We need the top deck of a six-armed spraying drone, 500 a year. It ties the arms' roots together and carries the battery and an antenna mast.

Datum is the craft's centre, x right as seen from the front, y to the rear. Six arms lie under the deck at 0, 60, 120, 180, 240 and 300 degrees. Each has M2.5 threads at radii 67 and 100, 11 mm either side of its centreline. The mast's foot has M2.5 threads at (58, 26), (72, 26) and (65, 33), screwed from below.

The battery, 24 wide, 160 long and 400 g, stands along y, centred at (0, 12). A strap 20 wide and 1.5 thick holds it at y = 0 and passes under the deck.

Each arm lifts up to 10.7 N at 275 mm radius. A second deck 19 mm below shares that moment. Propellers sweep to within 154 mm of the centre. Outdoors, in spray mist.

The deck works mostly in its own plane. An arm's moment about its outer screws is 10.7 N x 175 mm, and over the 19 mm between decks that becomes 99 N. Two M2.5 screws share it, so a 1.6 mm sheet sees about 12 MPa under each.

Flat phenolic laminate is enough, and it insulates. It is routed, which needs no mould for 500 a year.

The outline follows the load: six lobes reach 105 mm and are 38 mm wide, with hollow arcs between them that come in to 82 mm. All screw holes are 2.7 mm. That leaves about 3.6 mm of sheet outside the outer holes.

Two slots, 25 x 3 mm, stand 25.5 mm apart, so the strap drops straight down the battery's sides. Four slots of 22 x 8 mm between the arms save weight. None lies fore or aft, under the battery.

The part in build123d (millimetres):

```python
"""Upper plate."""

import math
from build123d import *

ARM_ANGLES = (300, 0, 60, 120, 180, 240)  # rotors 1 to 6; the odd ones turn counterclockwise
PLATE_T = 1.6
UPPER_LOBE = (105, 19, 82)
PLATE_HOLE = 2.7
VENT_R, VENT_SLOT = 50, (22, 8)  # lightening slots between the arms
TAB_SCREW, POST_SCREW, SCREW_Y = 67, 100, 11
BATTERY = (24, 160, 44)
STRAP_T = 1.5
STRAP_SLOT = (22, 3)
MAST_AT = (65, 26)
FOOT_SCREWS = 14
FOOT_PATTERN = [(-FOOT_SCREWS / 2, 0), (FOOT_SCREWS / 2, 0), (0, FOOT_SCREWS / 2)]  # it fits one way only


def polar(radius, degrees):
    return radius * math.cos(math.radians(degrees)), radius * math.sin(math.radians(degrees))


def round_the_arms(points):
    """Points given on the arm along +x, repeated for all six."""
    return [tuple(Vector(x, y).rotate(Axis.Z, angle))[:2] for angle in ARM_ANGLES for x, y in points]


def plate_outline(reach, half_width, waist):
    """Six lobes, with a hollow arc between each two."""
    with BuildSketch() as outline:
        with BuildLine():
            for angle in ARM_ANGLES:
                a, b, c = (Vector(reach, y).rotate(Axis.Z, angle + turn) for y, turn in ((-half_width, 0), (half_width, 0), (-half_width, 60)))
                Line(a, b)
                ThreePointArc(b, polar(waist, angle + 30), c)
        make_face()
        fillet(outline.vertices(), 5)
    return outline.sketch


POST_HOLES = round_the_arms([(POST_SCREW, side * SCREW_Y) for side in (1, -1)])
TAB_HOLES = round_the_arms([(TAB_SCREW, side * SCREW_Y) for side in (1, -1)])
FOOT_HOLES = [(MAST_AT[0] + x, MAST_AT[1] + y) for x, y in FOOT_PATTERN]
VENT_ANGLES = (30, 150, 210, 330)


def plate_vents():
    with BuildSketch() as vents:
        with Locations([Location(polar(VENT_R, angle), angle + 90) for angle in VENT_ANGLES]):
            SlotOverall(*VENT_SLOT)
    return vents.sketch


with BuildPart() as plate:
    with BuildSketch():
        add(plate_outline(*UPPER_LOBE))
        add(plate_vents(), mode=Mode.SUBTRACT)
        with GridLocations(BATTERY[0] + STRAP_T, 1, 2, 1):
            SlotCenterToCenter(*STRAP_SLOT, rotation=90, mode=Mode.SUBTRACT)
        with Locations(*POST_HOLES, *TAB_HOLES, *FOOT_HOLES):
            Circle(PLATE_HOLE / 2, mode=Mode.SUBTRACT)
    extrude(amount=PLATE_T)

result = plate.part
```
